Design the fixed wall between the two oil chambers of a vertical actuator. One piston works above it and one below, in the same 35 mm bore, with up to 8 MPa on either side.

Datum is a shoulder in the steel cylinder tube, z up. Below it the bore is 35 mm, with a short lead-in that opens to 36 mm. Above it is a 38.5 mm recess. A bronze bush, also 35 mm inside, is pressed down afterwards until its end stands at z = +5.

Oil enters through 4 mm ports centred at z = +7.5 and z = −11.5, which must never be covered. The pistons' flat ends must come to rest at z = +11 and z = −15, possibly at full pressure.

The piece goes in from above, 211 mm down the tube. No screw or pin may pierce the pressure wall. 15 a year.

Shoulder and bush can hold the plug between them, so it needs no fastening. I give it a 38.3 mm head, 5 mm thick, that fills the space between the two.

Full pressure is 8 MPa × 962 mm² = 7.7 kN. On the narrow ring of shoulder between 36 and 37.7 mm that is 78 MPa, which 42CrMo4 carries easily. The piece is turned and its fitting diameter ground.

Below the head the body is 34.98 mm, with a groove for a 32 × 2 O-ring that separates the chambers. The body ends at z = +5 and z = −9, just clear of both ports.

A nose, 14 mm across and 6 mm long, stands on each side as the piston's stop. It keeps the piston beyond the port and leaves oil room around itself. At stall the upper one, with a thread in it, bears 7.7 kN over 126 mm², 61 MPa.

An M6 thread in the upper nose takes a rod, to set the plug on its shoulder.

The part in CadQuery (millimetres):

```python
"""Sleeve plug. z is up; z = 0 is the middle of its body, 2 mm below the tube's shoulder, which is the brief's datum."""

import cadquery as cq

CLOSE = 0.02  # clearance of a locating fit
RAM_BORE = 35
PLUG_D, PLUG_ROOM, PLUG_HEAD_T = RAM_BORE - CLOSE, 38.5, 5
PLUG_L = 14
PLUG_NOSE = 6
SEAL_W = 2.7
SEAL_DEPTH = 1.5
PITCH = 1  # M6

PLUG_SEAL_Z = -PLUG_HEAD_T / 2 - 0.5

d, half, head, floor = PLUG_D, PLUG_L / 2, PLUG_ROOM - 0.2, RAM_BORE - 2 * SEAL_DEPTH
nose = half + PLUG_NOSE  # the pistons stop on the noses, clear of the ports

body = cq.Workplane("XY").circle(d / 2).extrude(half, both=True).faces("<Z").edges().chamfer(1)
flange = (
    cq.Workplane("XY", origin=(0, 0, half - PLUG_HEAD_T))
    .circle(head / 2)
    .extrude(PLUG_HEAD_T)
    .edges("%CIRCLE")
    .chamfer(0.3)
)
noses = cq.Workplane("XY").circle(14 / 2).extrude(nose, both=True)
groove = (
    cq.Workplane("XY", origin=(0, 0, PLUG_SEAL_Z))
    .circle(d / 2 + 1)
    .circle(floor / 2)
    .extrude(SEAL_W / 2, both=True)
)

plug = body.union(flange).union(noses).cut(groove)

# Threads are drawn at their major diameter, over a deeper core hole.
plug = (
    plug.faces(">Z")
    .workplane(origin=(0, 0, nose))
    .cboreHole(6 - PITCH, 6, 8, depth=8 + 2 * PITCH)  # for the rod that sets it
)

result = plug
```
